In a desktop pick and place machine, the gantry's cables cross the base under a running belt. This part holds them down, clear of the belt.

Datum: the floor's top face, under the belt's centreline; x along the belt, y across it.
- Nine cables, 1.3 to 4.5 mm thick, cross along y. The bundle is 16 mm wide and lies 8 to 17 mm above the floor.
- The belt is 9 mm wide, and its back runs 21.2 mm above the floor. Nothing may touch it.
- The floor is 1.5 mm sheet with 3.4 mm holes at x = ±20, y = 0. Screws can be driven only from below.
- Room along y: 15 mm each way.
- The cables turn just outside one mouth, so no edge may chafe them.
- Dry indoor use; no load but the cables.
- 300 a year.

There is little height to share: the cables reach 17 mm and the belt runs at 21.2 mm. A thin roof is what matters, so I fold a hat section from 1 mm steel. It stands 19 mm high, which leaves 18 mm inside for the cables and 2.2 mm under the belt. Inside it is 22 mm wide for a bundle of 16 mm.

Along the cables it is 22 mm long, so it covers the 9 mm belt with 6.5 mm to spare on each side.

The feet turn outward and carry a hole for an M3 clinch nut at x = ±20. The nuts stay with the duct, and the screws come up through the floor with nothing to hold from above.

It is laser-cut and bent, which needs no tool at 300 a year. A rubber grommet strip lines the mouth where the cables turn, tumbling rounds the other edges, and zinc protects the steel.

The part in build123d (millimetres):

```python
"""Harness duct. Holds the gantry's cables on the floor where they cross under the right Y belt"""

from build123d import *

SIDES = (-1, 1)
UNDER = (Align.CENTER, Align.CENTER, Align.MAX)
CLINCH = {3: (4.2, 6.3, 1.5), 4: (5.4, 7.9, 2), 5: (6.4, 8.7, 2)}  # self-clinching nuts: hole, body, height
SKIN, LIGHT, FRAME, HEAVY = 1, 1.5, 2, 3
RADIUS = {LIGHT: 1.5, FRAME: 1.5, HEAVY: 2}
HARNESS_HOLE = (108, 42)
BELT_Y = 225
DUCT, DUCT_SCREWS = (24, 22, 19), [(HARNESS_HOLE[0] + s * 20, BELT_Y) for s in SIDES]


def span(x0, x1, y0, y1, r=0, mode=Mode.ADD):
    """A rectangle between its edges, in the sketch at hand."""
    with Locations(((x0 + x1) / 2, (y0 + y1) / 2)):
        if r:
            RectangleRounded(abs(x1 - x0), abs(y1 - y0), r, mode=mode)
        else:
            Rectangle(abs(x1 - x0), abs(y1 - y0), mode=mode)


def outline(*corners, mode=Mode.ADD):
    """A polygon in the sketch at hand; a third number rounds that corner."""
    if sum(a[0] * b[1] - a[1] * b[0] for a, b in zip(corners, corners[1:] + corners[:1])) < 0:
        corners = corners[::-1]
    face = Face(Wire.make_polygon([c[:2] for c in corners]))
    for x, y, r in (c for c in corners if len(c) == 3):
        face = face.fillet_2d(r, [face.vertices().sort_by_distance((x, y, 0))[0]])
    add(face, mode=mode)


def bore(d, depth, places):
    """Holes that go down from the places."""
    with Locations(*places):
        Cylinder(d / 2, depth, align=UNDER, mode=Mode.SUBTRACT)


def fold(wall, start, end, angle, t, r=None):
    """Bends the sheet that stands t thick on wall, at its edge from start to end (the metal lies to the right of it).
    A positive angle bends toward the wall's normal. Gives the next wall: x along the edge from its middle, y away from the bend."""
    r = r or RADIUS[t]
    a, b, normal = wall.from_local_coords(start), wall.from_local_coords(end), wall.z_dir
    along, arm = (b - a).normalized(), normal * (t + r if angle > 0 else -r)
    revolve(Face(Wire.make_polygon([a, b, b + normal * t, a + normal * t])), Axis(a + arm, along * angle), abs(angle))
    turn = Axis((0, 0, 0), along)
    return Plane((a + b) / 2 + arm - arm.rotate(turn, angle), x_dir=along, z_dir=normal.rotate(turn, angle))


def flange(width, length, r=2):
    """A flange with round corners, on a wall that fold gave."""
    outline((-width / 2, 0), (width / 2, 0), (width / 2, length, r), (-width / 2, length, r))


(width, length, height), zone = DUCT, 2 * SKIN
base, half, rise = Plane.XY.offset(height - SKIN), length / 2, height - 2 * zone
with BuildPart() as duct:
    with BuildSketch(base):
        Rectangle(width - 2 * zone, length)
    extrude(amount=SKIN)
    for s in SIDES:
        wall = fold(base, *[(s * (width / 2 - zone), s * y) for y in (half, -half)], -90, SKIN, SKIN)
        with BuildSketch(wall):
            span(-half, half, 0, rise)
        extrude(amount=SKIN)
        with BuildSketch(fold(wall, (-half, rise), (half, rise), 90, SKIN, SKIN)):
            flange(length, 12)
        extrude(amount=SKIN)
    bore(CLINCH[3][0], SKIN, [(x - HARNESS_HOLE[0], 0, SKIN) for x, y in DUCT_SCREWS])

result = duct.part
```
